- Stops a sliding head from being pulled out of its cabinet, and carries the left edge of the electronics tray and of a cable plate.
- Datum: centre plane, floor plate's top, head's front plane. Sizes in mm to the left, forward and up.
- Shell: inner face of its front return, 10.8 forward; M4 screws at 137 left, heights 558 and 758. The return's lip starts 120.3 left.
- Tray and cable plate: rear faces 51.5 forward; M4 screws from the front at 104 left, heights 565 and 605.
- Rubber bumper: rises at 107 left, 21 forward, face 12.6 across; it must be stopped at height 789.
- Keep beyond 95 left: a speaker ring passes.
- Load: 220 N up on the bumper, in the worst case all on this side. The loaded tray weighs about 2 kg.
- Dry interior; 100 a year.

Three faces at right angles have to meet in one piece, so it is folded from 2.5 mm aluminium sheet. A milled block would waste most of its stock.

The web stands 120 left, 0.3 mm inside the shell's lip. One flange turns outward behind the shell's return. A second turns inward at the front for tray and cable plate, and is only 75 mm tall because their screws are close together. Holes of 5.4 mm take pressed M4 nuts, so every screw goes in from the front. The two in the shell flange sit 136 left, 7 mm from its edge, which is about what such nuts ask for. At the brief's 137 they would have only 6 mm, so the edge might bulge and the nuts hold less. A flange 1 mm longer would run into the shell's corner bend, which begins 143.6 left. The shell's designer is therefore asked to move the shell's two holes from 137 to 136 left as well. This must be settled before the bracket is made, since with the holes 1 mm apart the screws won't go in.

The top folds inward at 789 as the stop. It is 30 mm deep, from 15 to 45 forward, and covers the bumper's face but for 0.3 mm at the rear, which the stop can spare. With all 220 N on it, 11.75 mm from the web's middle, the stress averages 220 × 11.75/(30 × 2.5²/6) = 83 MPa, about half the yield of 5052-H32. The rear edge, nearer the bumper, takes more.

Between 620 and 770 only the web and shell flange continue.

CAD program (CadQuery, mm):

```python
"""Left stop bracket. Left is -x and forward is -y; z = 0 is the bracket's foot, 545 above the floor plate's top."""

import cadquery as cq

CLINCH = {3: (4.2, 6.3, 1.5), 4: (5.4, 7.9, 2), 5: (6.4, 8.7, 2)}  # shank, body, height

SHELL_T = 1.2
SHELL_FRONT = -12
BRACKET_SCREWS = [(136, z) for z in (558, 758)]  # 7 from the flange's edge, for the pressed nuts; the shell's holes must move to match
STROKE = 708
OVERTRAVEL = 4
BUFFER_H = 7
RAIL_L = 894
HEAD_Z = SHELL_T + BUFFER_H + RAIL_L + STROKE
DOG_LEG = 50
BUMPER_H = 15
DOG_Z = DOG_LEG + 4 - RAIL_L
STOP_Z = HEAD_Z + DOG_Z + BUMPER_H + OVERTRAVEL
BRACKET_T, BRACKET_X, BRACKET_Z, BRACKET_TOE, BRACKET_TOP_Y, BRACKET_FLANGE_X = 2.5, 120, (545, 620, 770), 143, (-15, -45), 97
TRAY_Y = -51.5
TRAY_SCREW, PLATE_SCREW = ((104, z) for z in (565, 605))


def holes(points, d, depth, y):
    """Holes that run forward from y at these (x, z) points."""
    return cq.Workplane("XZ", origin=(0, y, 0)).pushPoints(points).circle(d / 2).extrude(depth)


def folded(plane, line, t):
    """Section of a sheet that is folded square along this middle line; the inside radius is one thickness."""
    start, bend, end = [cq.Vector(*p) for p in line]
    a, b = (bend - start).normalized(), (end - bend).normalized()
    leg_a, leg_b = (bend - start).Length, (end - bend).Length
    h, r = t / 2, 1.5 * t

    def at(u, v):
        """The point u back along the first leg and v out along the second."""
        p = bend - a * u + b * v
        return p.x, p.y

    return (
        plane.moveTo(*at(leg_a, -h))
        .lineTo(*at(r, -h))
        .tangentArcPoint(at(-h, r), relative=False)
        .lineTo(*at(-h, leg_b))
        .lineTo(*at(h, leg_b))
        .lineTo(*at(h, r))
        .tangentArcPoint(at(r, h), relative=False)
        .lineTo(*at(leg_a, h))
        .close()
    )


def make_right_stop_bracket():
    t, (foot, knee, neck), (back, front) = BRACKET_T, BRACKET_Z, BRACKET_TOP_Y
    x, y, top = BRACKET_X - t / 2, SHELL_FRONT + SHELL_T + t / 2, STOP_Z + t / 2 - foot
    web = folded(cq.Workplane("XY"), [(BRACKET_TOE, y), (x, y), (x, front)], t).extrude(neck - foot)
    flange = folded(
        cq.Workplane("XY"), [(x, front), (x, TRAY_Y + t / 2), (BRACKET_FLANGE_X, TRAY_Y + t / 2)], t
    ).extrude(knee - foot)
    stop = folded(
        cq.Workplane("XZ", origin=(0, back, 0)), [(x, neck - foot), (x, top), (BRACKET_FLANGE_X, top)], t
    ).extrude(back - front)
    shell_holes = holes([(sx, sz - foot) for sx, sz in BRACKET_SCREWS], CLINCH[4][0], t, y + t / 2)
    tray_holes = holes([(sx, sz - foot) for sx, sz in (TRAY_SCREW, PLATE_SCREW)], CLINCH[4][0], t, TRAY_Y + t)
    return web.union(flange).union(stop).cut(shell_holes).cut(tray_holes)


result = make_right_stop_bracket().mirror("YZ")
```
